The left leg of a toy robot is blue ABS and needs a black armour plate on its shin, without painting. Measure x from the robot's centre plane, y up from the ankle shaft and z forward from the leg's back. The leg spans x = 4.8 to 16.2 at y = 1, with its front at z = 7.6 and front corners of 3.4 mm radius. At y = 8 it spans 4.6 to 16.5, with its front at 6.7, and at y = 16 it spans 4.5 to 16.7, with its front at 6.6; both have 3.3 mm corners. When the toy folds, a foot comes within about 1.8 mm of the shin's lower end. The plate sees only handling, but must not come off in a child's fingers. Yearly need: 100,000.

Black ABS gives the colour without paint and takes solvent cement on the ABS leg. The plate is injection moulded, and the core has the shape of the leg, so the whole back face bonds with a 0.04 mm gap.

It is about 1.1 mm thick. That fills the mould easily and leaves roughly 0.6 mm to the foot when the toy is folded.

The outline is a band from y = 11.1 to 15.7 with two prongs that run down to y = 1.7. At the prongs it is 8.8 mm wide, enough to curl over the leg's rounded corners. The plate therefore centres itself sideways when it is pressed on. Up and down the leg nothing locates it, so a jig holds its top edge at y = 15.7 until the cement grips; the leg then needs no pegs or holes. Its edges follow the curve closely, which leaves little for a fingernail to lift.

The part in CadQuery (millimetres):

```python
"""Left shin trim."""

import math
import cadquery as cq

SEAT = 0.04  # bond line under cemented trim

LEG = ((-4.5, 5.2, 15.8, 7.6, 3), (1, 4.8, 16.2, 7.6, 3.4), (8, 4.6, 16.5, 6.7, 4), (16, 4.5, 16.7, 6.6, 4), (19.4, 5.6, 15.3, 6.1, 3.3), (21, 6.4, 14.5, 5.2, 3), (25.6, 6.4, 14.5, 5.2, 3), (27.8, 5.3, 15.2, 6.5, 3), (38, 3.9, 16, 7.1, 3), (45, 2.7, 16.2, 6.4, 3), (51, 1.8, 16.2, 5, 3))  # y, x from, x to, height, radius
LEG_X = 10.4
SHIN_TRIM = [(3, 15.7), (2.7, 13.8), (3.6, 10.4), (4.4, 1.7), (2.8, 2.6), (1.3, 5.7), (2.2, 6.7), (1.3, 11.1)]


def both(half):
    """A whole outline from its half."""
    return half + [(-x, y) for x, y in reversed(half)]


def section(y, x0, x1, high, r, out):
    """A leg section with leaning sides and rounded top corners, grown by out."""
    lean = 0.03 * high
    side = math.hypot(lean, high - out)
    tilt = math.atan2(lean, high - out)
    half_turn = math.tan(math.pi / 4 - tilt / 2)
    r = min(r, 0.48 * min(side, x1 - x0 - 2 * lean) / half_turn) + out
    setback = r * half_turn

    foot = out * (1 / math.cos(tilt) + math.tan(tilt))
    tip = out * (1 / math.cos(tilt) - math.tan(tilt)) - lean
    top = high + out
    shoulder = tip + setback * math.sin(tilt)
    shoulder_z = top - setback * math.cos(tilt)
    return (
        cq.Workplane("XZ", origin=(0, y, 0))
        .moveTo(x0 - foot, 0)
        .lineTo(x1 + foot, 0)
        .lineTo(x1 + shoulder, shoulder_z)
        .tangentArcPoint((x1 + tip - setback, top), relative=False)
        .lineTo(x0 - tip + setback, top)
        .tangentArcPoint((x0 - shoulder, shoulder_z), relative=False)
        .close()
        .val()
    )


def leg(out=0.0):
    """The left leg, solid, from heel to hip."""
    return cq.Workplane(obj=cq.Solid.makeLoft([section(*s, out) for s in LEG], True))


def make_left_shin_trim():
    return (
        cq.Workplane("XY", origin=(LEG_X, 0, 3))
        .polyline(both(SHIN_TRIM))
        .close()
        .extrude(9)
        .intersect(leg(1.15))
        .cut(leg(SEAT))
    )


result = make_left_shin_trim()
```
